Crews push a pipe tool by rods that stick out of both its ends, and two people also lift it by them. One design must serve both ends; count from its shoulder.

At the front the shoulder lands on an 8 mm ring with a 6.6 mm hole, over an M6 thread 12 mm deep, and the rod passes a 10.1 mm hole from 21 to 29 mm. At the tail it lands on a 2 mm sheet with an M6 nut behind it, and a 10.1 mm hole guides its first 15 mm. The push gear is held by M10 lock nuts, which sit between 270 and 322 mm. Lifting puts 100 N sideways on the tip. The rods get wet and are rinsed after use. We need 36 a year.

Lifting decides the steel. At the tail the rod leaves its guide 307 mm from the tip, so 100 N bends it with 30.7 N·m. In a 10 mm rod that is 313 MPa, more than annealed 316 bears without staying bent. A thicker rod wouldn't pass the 10.1 mm holes. So I take 420 stainless, hardened to 45 HRC, which has several times that strength. It resists rust less well than 316, which rinsing has to make good.

The rod is bright bar, 322 mm long from its shoulder. The M6 end is 18 mm long: 8 mm through the front ring and 10 mm into the thread, and at the tail more than enough for the nut. The shoulder must be tight, because at the front it takes the side load between ring and guide. A 4 mm cross hole at 244 mm takes a bar for tightening. The M10 thread covers the last 70 mm, so all the lock nuts run on it.

The model, in build123d:

```python
"""Coupling rod."""

import math
from build123d import *

ROD_D = 10
ROD_L = 322
ROD_CHAMFER = 1
ROD_SPIGOT_D = 6
ROD_SPIGOT = 18
TOMMY_D = 4
TOMMY_Z = 244


def chamfered(corners):
    """A line of corners (r, z) or (r, z, chamfer), with each chamfer cut."""
    line = []
    for k, (r, z, *edge) in enumerate(corners):
        if not edge:
            line.append((r, z))
            continue
        for other in (corners[k - 1], corners[(k + 1) % len(corners)]):
            step = edge[0] / math.dist((r, z), other[:2])
            line.append((r + (other[0] - r) * step, z + (other[1] - z) * step))
    return line


def half_section(corners):
    """The sketch that a turned piece is revolved from."""
    with BuildSketch(Plane.XZ) as section:
        with BuildLine():
            Polyline(*chamfered(corners), close=True)
        make_face()
    return section.sketch


def radial(angle, radius, z=0):
    """A place on a turned piece whose z axis points outward."""
    return Rot(0, 0, angle) * Pos(radius, 0, z) * Rot(0, 90, 0)


ROD_PROFILE = [(0, -ROD_SPIGOT), (ROD_SPIGOT_D / 2, -ROD_SPIGOT, 0.7), (ROD_SPIGOT_D / 2, 0), (ROD_D / 2, 0), (ROD_D / 2, ROD_L, ROD_CHAMFER), (0, ROD_L)]
TOMMY_HOLE = radial(0, ROD_D / 2, TOMMY_Z)

with BuildPart() as rod:
    revolve(half_section(ROD_PROFILE), Axis.Z)
    with Locations(TOMMY_HOLE):
        Hole(TOMMY_D / 2)

result = rod.part
```
